The drive box of a laboratory arm has three wire slides hanging from its top plate. Please design that plate; five a year.

Datum: rear edge, on the centreline. The slides are 160 long and 30 wide, at y = -32.5, 0 and 32.5, and weigh about 0.5 kg each, centred near x = 58, as their motors stand out behind. Each has M3 threads at x = 30 and x = 128, 10 either side of its own centreline. A stalled drive pulls its slide forward with 94 N, 38 below the plate. The side walls stand 95 apart and are 3 thick. Their top edges have six notches, 15.5 long and 3 deep, at 25 pitch about x = 80. The front wall stands from x = 160 to 163, with four notches 14.5 wide at 23 pitch. Two corner clips, screwed through the side walls into the outer slides at x = 147.5, keep the walls from spreading and the plate from lifting. The plate should locate all three walls without screws of its own, and be flush on top.

This is a flat plate with tabs, so laser-cut 304 sheet needs no tooling and no bends. I take 3 mm: it fills the notches flush, and an M3 countersink, 1.7 deep, still has 1.3 under it.

Six tabs of 15 on each side and four of 14 in front drop into the notches with 0.5 of play. The notches are open above and outward, so it is the clips that hold plate and walls together.

Six countersunk screws at x = 128 hold the slides, two to each. At stall the slide tips about its front end, 32 further on, and its weight, 5 N at 102 from that end, adds to the pull: (94 × 38 + 5 × 102)/32 = 128 N, or 64 N a screw. That needs no second row, so the places at x = 30 are slots, 8 × 3.4, that stay empty. The countersunk holes are drilled in a jig after cutting. Eight more slots, 8 × 3, are for partitions, which aren't fitted. Only 2.5 is free between the slides, so a partition can be 2 thick but not 3.

The part in build123d (millimetres):

```python
"""Roof."""

from build123d import *

CLEAR = {2.5: 2.9, 3: 3.4, 4: 4.5, 5: 5.5}
SINK_D = 6.8
SLIDE_L, SLIDE_W, SLIDE_PITCH = 160, 30, 32.5
MOUNT_X, MOUNT_Y = (30, 128), 10
SHEET = 3
INNER_W = 2 * SLIDE_PITCH + SLIDE_W
BOX_W = INNER_W + 2 * SHEET
SLIDE_Y = (-SLIDE_PITCH, 0, SLIDE_PITCH)
SIDE_TAB, SIDE_TAB_PITCH, SIDE_TABS = 15, 25, 6
FRONT_TAB, FRONT_TAB_PITCH, FRONT_TABS = 14, 23, 4
SLOT_L = 8
PARTITION_PITCH = 47
PARTITION_SLOTS = 4
FROM_TOP = (Align.CENTER, Align.CENTER, Align.MAX)
Z = (0, 0, 1)


def row(count, pitch, middle=0):
    return [middle + (k - (count - 1) / 2) * pitch for k in range(count)]


def bore(d, depth, lead_in=0):
    Cylinder(d / 2, depth, align=FROM_TOP, mode=Mode.SUBTRACT)
    if lead_in:
        Cone(d / 2, d / 2 + lead_in, lead_in, align=FROM_TOP, mode=Mode.SUBTRACT)


def countersunk(depth):
    bore(CLEAR[3], depth, (SINK_D - CLEAR[3]) / 2)


DECK_REAR, DECK_FRONT = ([(x, y + side * MOUNT_Y) for y in SLIDE_Y for side in (-1, 1)] for x in MOUNT_X)


def deck_outline():
    with BuildSketch() as deck:
        Rectangle(SLIDE_L, INNER_W, align=(Align.MIN, Align.CENTER))
        with Locations(*[(x, 0) for x in row(SIDE_TABS, SIDE_TAB_PITCH, SLIDE_L / 2)]):
            Rectangle(SIDE_TAB, BOX_W)
        with Locations(*[(SLIDE_L, y) for y in row(FRONT_TABS, FRONT_TAB_PITCH)]):
            Rectangle(2 * SHEET, FRONT_TAB)
        with Locations((SLIDE_L / 2, 0)):  # for partitions between the slides, which aren't fitted
            with GridLocations(PARTITION_PITCH, SLIDE_PITCH, PARTITION_SLOTS, 2):
                SlotOverall(SLOT_L, SHEET, mode=Mode.SUBTRACT)
    return deck.sketch


def roof_outline():
    deck = deck_outline()
    with BuildSketch() as roof:
        add(deck)
        with Locations(*DECK_REAR):
            SlotOverall(SLOT_L, CLEAR[3], mode=Mode.SUBTRACT)
    return roof.sketch


outline = roof_outline()
with BuildPart() as roof:
    extrude(outline, amount=SHEET, dir=Z)
    with Locations(*[(x, y, SHEET) for x, y in DECK_FRONT]):
        countersunk(SHEET)

result = roof.part
```
